This is the visible middle section of a small servo's case. It holds the motor and carries away its heat: 0.4 W in steady use, 6 W in a stall.

Origin mid-body on the lower joint, in mm; the upper joint is at z=11. The neighbours above and below are 35x15 outside, corner radius 1, and enter up to 0.8 deep with spigots of 33.05x13.05, corner radius 1.6. The motor, 12 across, passes right through at x=8.2. Four 1.6 screws pass at (±15.2, ±5.2).

From above hang a 3.2 boss at x=1, down to z=7.6; a 2.2 post at (−10.6, 4.6), right through; and a potentiometer, 8 across at x=−8, down to z=3, with 3.2 wide ears at (−14, 0) and (−2.8, −3). The lead's bushing needs an opening 5 wide, up to z=2.1, in the wall at x=−17.5.

We need 20,000 a year, in a bright colour.

Heat decides the material: aluminium 6063-T6, which also extrudes well and takes a coloured anodising. Nearly everything runs straight through from joint to joint, so one extruded section does most of the work. It is sawn to length and milled at both ends.

The steady 0.4 W warms the case by about 24 K, but it can't keep up with a stall. Its outside is 11 cm², which at 15 W/m²K sheds about 1 W at 60 K above still air, against 6 W, so a lasting stall overheats the motor unless its current is cut. The controller's designer is therefore asked to cut a stalled motor's effective (rms) current to 40% within 3 s. That brings the heat down to 0.4² × 6 = 1 W, which the case can shed, and leaves the stalled servo at most 40% of its torque. The 18 J of the first 3 s would warm the case's 4.3 g by only about 5 K, but they start in the motor's winding: its roughly 1 g of copper, at 0.39 J/gK, could warm by up to 46 K, so the cut mustn't come later.

Walls are 1.2 mm. The motor's cradle is 12.4 mm across, which leaves 0.2 mm a side for adhesive. The screw channels, 2.2 mm wide, open into the spaces beside them, so the die needs two cores instead of six.

Milling adds what the section can't give:

- a recess of 33.2 × 13.2 mm, 0.8 deep, at each end, with 0.075 mm of play a side round the spigots and a 0.2 mm lead-in
- a pocket 4.5 mm deep through the cradle's wall, which leaves 1.1 mm under the hanging boss and 0.9 mm on each side
- the notch for the lead's bushing, open at the bottom so that the bushing pushes in with the lead already through it.

The model, in build123d:

```python
"""Middle case."""

from collections import namedtuple
from functools import cache
from build123d import *

LENGTH, WIDTH, CORNER_R = 35, 15, 1
COVER_H, BAND_H = 4.3, 11
WALL = 0.9  # round the recess at each end
MOUTH_L, MOUTH_W, MOUTH_R = LENGTH - 2 * WALL, WIDTH - 2 * WALL, 1.6  # recess at each end
SCREW_PITCH_X, SCREW_PITCH_Y = 30.4, 10.4
Mesh = namedtuple("Mesh", "module pinion wheel shifts tips roots backlash")
MESH_1 = Mesh(0.2, 10, 62, (0.4, -0.4), (2.5, 12.64), (1.6, 11.74), 0.04)
MESH_4 = Mesh(0.5, 12, 24, (0.1, -0.1), (6.96, 12.64), (5.08, 10.8), 0.03)
OUTPUT_X = -8
MIDDLE_X = OUTPUT_X + MESH_4.module * (MESH_4.pinion + MESH_4.wheel) / 2
MOTOR_X = MIDDLE_X + MESH_1.module * (MESH_1.pinion + MESH_1.wheel) / 2
BAND_WALL, REGISTER_DEPTH, LEAD_IN = 1.2, 0.8, 0.2
CRADLE_D, CRADLE_GAP, CHANNEL_D, CHANNEL_GAP = 12.4, 6.4, 2.2, 1.7
RELIEF_W, RELIEF_DEPTH = 5, 4.5
LEAD_Z = 5
NOTCH_W = 5
NOTCH_H = 2.8
UP = (Align.CENTER, Align.CENTER, Align.MIN)
DOWN = (Align.CENTER, Align.CENTER, Align.MAX)
SCREWS = [(i * SCREW_PITCH_X / 2, j * SCREW_PITCH_Y / 2) for i in (-1, 1) for j in (-1, 1)]


def level(z, x=0):
    return Plane(origin=(x, 0, z))


def band_profile():
    """The extruded section: a motor cradle that is open toward +x, and four screw channels."""
    with BuildSketch() as section:
        RectangleRounded(LENGTH, WIDTH, CORNER_R)
        Rectangle(LENGTH - 2 * BAND_WALL, WIDTH - 2 * BAND_WALL, mode=Mode.SUBTRACT)
        with Locations((MOTOR_X, 0)):
            Circle(CRADLE_D / 2 + BAND_WALL)
            Rectangle(LENGTH / 2 - MOTOR_X - CORNER_R, WIDTH - BAND_WALL, align=(Align.MIN, Align.CENTER))
            Circle(CRADLE_D / 2, mode=Mode.SUBTRACT)
            Rectangle(LENGTH / 2 - MOTOR_X - BAND_WALL, CRADLE_GAP, align=(Align.MIN, Align.CENTER), mode=Mode.SUBTRACT)
        with Locations([(x, y) for x, y in SCREWS if x < 0]):
            RectangleRounded(CHANNEL_D + 2.1, CHANNEL_D + 1.8, 0.8)
        with Locations(SCREWS):
            Circle(CHANNEL_D / 2, mode=Mode.SUBTRACT)
        with GridLocations(LENGTH - 2 * BAND_WALL - CHANNEL_GAP, 0, 2, 1):
            Rectangle(CHANNEL_GAP, SCREW_PITCH_Y, mode=Mode.SUBTRACT)
        fillet([v for v in section.vertices() if abs(abs(v.Y) - WIDTH / 2 + BAND_WALL) < 0.01 and abs(v.X) < SCREW_PITCH_X / 2 - 1], 0.4)
        fillet([v for v in section.vertices() if abs(abs(v.Y) - CRADLE_GAP / 2) < 0.01 and v.X > 0], 0.4)
    return section.sketch


@cache
def make_middle_case():
    with BuildPart() as band:
        extrude(band_profile(), amount=BAND_H)
        with BuildSketch(level(0), level(BAND_H - REGISTER_DEPTH)):
            RectangleRounded(MOUTH_L, MOUTH_W, MOUTH_R)
        extrude(amount=REGISTER_DEPTH, mode=Mode.SUBTRACT)
        for face in (level(0), Plane.XY.offset(BAND_H).reverse()):  # lead-ins
            with BuildSketch(face):
                RectangleRounded(MOUTH_L + 2 * LEAD_IN, MOUTH_W + 2 * LEAD_IN, MOUTH_R + LEAD_IN)
            extrude(amount=LEAD_IN, taper=45, mode=Mode.SUBTRACT)
        with Locations((MIDDLE_X + 1, 0, BAND_H)):  # room for the hanging boss
            Box(6, RELIEF_W, RELIEF_DEPTH, align=DOWN, mode=Mode.SUBTRACT)
        with Locations((-LENGTH / 2, 0, 0)):  # grommet notch
            Box(4 * BAND_WALL, NOTCH_W, LEAD_Z + NOTCH_H / 2 - COVER_H, align=UP, mode=Mode.SUBTRACT)
    return band.part


result = make_middle_case()
```
